A toy robot's guns should rattle while they fire. Design the piece that makes the noise on the teeth of their gear.

Datum: the gear's axis, z = 0 on the case floor. The gear has 30 teeth, a tip radius of 8.15 mm and lies from z = 2.1 to 5.1; an oval cam turns directly above it. It makes about 125 turns a minute, always the same way, and can spare 5 N·mm of torque.

The floor has a 2.1 mm hole at (1.2, 19.5). The case's top wall is at y = 22.6, a motor rib at x = 8.5, and a screw post 5.7 mm across stands at (-4, 12.5). Everything must stay below the cam. The gearbox is greased and closed for life, so nobody can adjust it. Quantity: 100,000 a year.

About 62 teeth a second must flick something that neither wears out nor brakes the gear. A thin leaf of 301 spring steel does that, blanked and folded in one tool.

The foot lies on the floor and takes one rivet. Its edge runs along the top wall, 0.1 mm away. That gap would let the teeth turn the piece by 0.1/4.6 = 1.2° about the rivet and move the leaf's tip 0.3 mm aside, which is about half of its bite. So the edge must be held against the wall while the rivet is set; the teeth then cannot turn it, and the leaf bites at most 0.07 mm less than reckoned below. A flange is folded up from the foot with a 0.8 mm inner radius, and the leaf runs down from it to the gear.

The leaf is 0.2 mm thick, 2.8 mm wide and 11.7 mm long, from z = 2.3 to 5.1, below the cam. It reaches 0.55 mm into the teeth, and each tooth pushes its tip aside by about 0.7 mm. That takes 0.5 N and costs the gear some 2.5 N·mm. The stress is 1.5 x 190,000 x 0.2 x 0.72/11.7² = 300 MPa, low for spring-hard strip. The bent tip stays about 2 mm from the motor rib.

The part in FreeCAD (millimetres):

```python
"""Clicker. z = 0 is the case floor, but x and y do not start at the gear's axis: that stands at CAM_AT, (-5, 17).
LOW_Z, the gear's two faces, is counted from the case's seam, CASE_IN above the floor."""

import FreeCAD as App
import Part
from FreeCAD import Vector
from math import sqrt

RIVET_HOLE = 2.1
MODULE = 0.5
CAM_WHEEL = (30, 0.3)
LOW_Z = (-10.5, -7.5)
CAM_AT = (-5, 17)


def pitch_r(gear):
    return MODULE * gear[0] / 2


CASE_IN = 12.6
CLICKER_T, CLICKER_R, CLICKER_X, CLICKER_Y, CLICKER_FOOT, CLICKER_BITE = 0.2, 0.8, 0.6, (33.8, 39.5), 7.5, 0.55  # the foot lies against the case's top wall
CLICKER_RIVET = (-3.8, 36.5)


def folded(x0, x1, z1, y, thick, radius):
    """The section of a bent strip: straight legs with a bend between them."""
    cx, cz = x1 - radius, thick + radius
    outer = radius + thick

    def at(x, z):
        return Vector(x, y, z)

    def bend(r, start, end):
        middle = at(cx + r / sqrt(2), cz - r / sqrt(2))
        return Part.Arc(start, middle, end).toShape()

    edges = [
        Part.makeLine(at(x0, 0), at(cx, 0)),
        bend(outer, at(cx, 0), at(x1 + thick, cz)),
        Part.makeLine(at(x1 + thick, cz), at(x1 + thick, z1)),
        Part.makeLine(at(x1 + thick, z1), at(x1, z1)),
        Part.makeLine(at(x1, z1), at(x1, cz)),
        bend(radius, at(x1, cz), at(cx, thick)),
        Part.makeLine(at(cx, thick), at(x0, thick)),
        Part.makeLine(at(x0, thick), at(x0, 0)),
    ]
    return Part.Face(Part.Wire(edges))


CLICKER_TIP = CAM_AT[1] + sqrt((pitch_r(CAM_WHEEL) + MODULE * (1 + CAM_WHEEL[1]) - CLICKER_BITE) ** 2 - (CLICKER_X - CAM_AT[0]) ** 2)
CLICKER_BAND = (LOW_Z[0] + CASE_IN + 0.2, LOW_Z[1] + CASE_IN)

section = folded(CLICKER_X - CLICKER_FOOT, CLICKER_X, CLICKER_BAND[1], CLICKER_Y[0], CLICKER_T, CLICKER_R)
clicker = section.extrude(Vector(0, CLICKER_Y[1] - CLICKER_Y[0], 0))
band = Part.makeBox(CLICKER_T, CLICKER_Y[0] - CLICKER_TIP, CLICKER_BAND[1] - CLICKER_BAND[0],
                    Vector(CLICKER_X, CLICKER_TIP, CLICKER_BAND[0]))
clicker = clicker.fuse(band).removeSplitter()
clicker = clicker.cut(Part.makeCylinder(RIVET_HOLE / 2, CLICKER_T, Vector(*CLICKER_RIVET, 0)))

result = clicker
Part.show(result)
```
